A thumb button on a kettle's lid has to free the lid, and the lid has to lock again when pushed shut. This slider does both. Datum: the jug's axis, x rearward, z above the worktop; mm.

- Rim: mouth radius 40.4, underside at z 222.63. Catch at least 1.5 over the nose's whole width.
- After a boil the lid has grown about 0.7 towards the rim, and the latch must still let go.
- Track in the lid: floor at z 215, window 10.4 wide with its top at z 222.8.
- Button: carries a 45° wedge 2 wide that meets the slider at about x 5 and sinks 3.
- Return spring: coil 5.5 outside, 4.7 inside, on a line at z 221.6, from x 10 to a fixed post at x 26; 1 N fitted.
- The lid's own spring pulls on the nose with about 1.2 N.
- Steam, no lubrication; 200,000 a year.

It slides unlubricated in steam, so acetal is the choice: it runs well on plastic and steel.

The nose is an arc of radius 41.9, curved like the mouth, so it catches by 1.5 mm over its full 10 mm width. A square nose with the same catch at its middle would need 0.3 mm more travel to free its corners.

A 45° ramp at x 5 turns the button's 3 mm into 3 mm of travel. That leaves the nose 1.5 mm clear of the cold rim, twice what heat takes away. Below the nose a 45° slope 6.8 mm high lets it ride over the rim when the lid is pushed shut, and 0.8 mm of upright face remains at the tip.

The body is hollowed from above and below to walls of about 1.6 mm, and 3 mm at the sloping bow, so a plain two-plate mould suffices. At the rear a peg 3.6 x 2 mm and 9 mm long enters the spring, and a raised tab gives the coil a full seat.

The model, in CadQuery:

```python
"""Latch. A boat: its bow is the nose under the rim, curved like the jug's mouth, the inside of its stern the ramp for the button."""

import math

import cadquery as cq

WALL = 2
DRAFT = 1
PAN_Z = 213
LATCH_TIP, LATCH_END, LATCH_W, LATCH_TOP, LATCH_T, RAMP_X = -41.9, 10, 10, 222.6, 1.6, 5
PEG = 9


def slab(points, y0, y1):
    """An outline of (x, z) points, from y0 to y1."""
    return cq.Workplane("XZ", origin=(0, y0, 0)).polyline(points).close().extrude(y0 - y1)


LID_FLOOR = PAN_Z + WALL
COIL_Z = LATCH_TOP - 1

deep = LATCH_TOP - LID_FLOOR
bow_x = -math.sqrt(LATCH_TIP**2 - (LATCH_W / 2) ** 2)
latch = (
    cq.Workplane("XY", origin=(0, 0, LATCH_TOP))
    .moveTo(LATCH_END, LATCH_W / 2)
    .lineTo(bow_x, LATCH_W / 2)
    .threePointArc((LATCH_TIP, 0), (bow_x, -LATCH_W / 2))
    .lineTo(LATCH_END, -LATCH_W / 2)
    .close()
    .extrude(-deep, taper=DRAFT)
    .faces("<Z")
    .edges("<X")
    .chamfer(deep - 0.8)
)

hold = [(LATCH_TIP + 3.5, LATCH_TOP), (LATCH_TIP + deep + 1.9, LID_FLOOR + LATCH_T), (RAMP_X - deep + LATCH_T, LID_FLOOR + LATCH_T), (RAMP_X, LATCH_TOP)]
trough = (
    cq.Workplane("XY", origin=(0, 0, LATCH_TOP))
    .rect(100, LATCH_W - 2 * LATCH_T)
    .extrude(-deep, taper=DRAFT)
    .intersect(slab(hold, -LATCH_W, LATCH_W))
)

# the hollow under the ramp, a wall's thickness away from it
ramp_x = RAMP_X + LATCH_T * math.sqrt(2)
under = [(ramp_x - deep, LID_FLOOR), (LATCH_END, LID_FLOOR), (LATCH_END, LATCH_TOP), (ramp_x, LATCH_TOP)]
hollow = (
    cq.Workplane("XY", origin=(LATCH_END - LATCH_T - 10, 0, LID_FLOOR))
    .rect(20, LATCH_W - 2 * LATCH_T)
    .extrude(deep - LATCH_T, taper=DRAFT)
    .intersect(slab(under, -LATCH_W, LATCH_W))
)

tab = slab([(LATCH_END - LATCH_T, LATCH_TOP), (LATCH_END, LATCH_TOP), (LATCH_END, LATCH_TOP + 2), (LATCH_END - LATCH_T, LATCH_TOP + 2)], -3, 3)
peg = cq.Workplane("XY", origin=(LATCH_END - 1, 0, COIL_Z)).box(PEG + 1, 3.6, 2, centered=(False, True, True))

result = latch.cut(trough).cut(hollow).union(tab).union(peg)
```
